A dispensing cabinet has a welded steel frame. Two identical uprights, one at the front and one at the rear, support its right-hand end beside a recess for a hose.

Heights are from the top of the bottom sill.
- Stands on the sill, which is 40 mm deep; the top rail's underside is at 815.5 mm
- The front upright fills the 20 mm between the door opening's edge and the recess wall
- A horizontal bearer, 20 mm wide, butts against the upright's inner face from 557 to 597 mm
- Load: 500 N downward, taken at the bearer's joint
- Dry indoor air
- 600 a year

The gap sets the width at 20 mm and the sill allows a depth of 40, so a stock 40 x 20 x 2 tube in S235 fits without any machining. It is sawn square to 815.5 mm and welded at both ends.

Ignoring its rounded corners, the section has 224 mm² of steel. With the bearer's load 20 mm off the post's axis, the stress is 500/224 + 500 x 20/2223 = 6.7 MPa. Strength therefore doesn't decide the wall; 2 mm is a stock size that welds readily to the neighbouring tubes.

The long side runs front to back, in line with the bearer, where the offset load bends the post. There are no holes, so the same piece serves front and rear, either way up.

The part in FreeCAD (millimetres):

```python
"""Slim post."""

import FreeCAD as App
import Part
from FreeCAD import Vector

DECK_Z = 945
CLEARANCE = 65
SHEET = 1.5
FLOOR_T = 3
TUBE, SLIM = 40, 20  # frame tubes 40 x 40 x 3 and 40 x 20 x 2
FLOOR_Z = CLEARANCE + FLOOR_T
SILL_Z, RAIL_Z = FLOOR_Z + SLIM, DECK_Z - SHEET - TUBE


def round_long_edges(box, length, r):
    return box.makeFillet(r, [e for e in box.Edges if abs(e.Length - length) < 0.01])


def tube(x, y, z):
    """Steel tube from its corner at the origin, along its longest size."""
    length = max(x, y, z)
    wall = 3 if min(x, y, z) == TUBE else 2
    dx, dy, dz = [0 if size == length else wall for size in (x, y, z)]
    outer = Part.makeBox(x, y, z)
    inner = Part.makeBox(x - 2 * dx, y - 2 * dy, z - 2 * dz, Vector(dx, dy, dz))
    return round_long_edges(outer, length, wall + 1).cut(round_long_edges(inner, length, 1))


result = tube(SLIM, TUBE, RAIL_Z - SILL_Z)
Part.show(result)
```
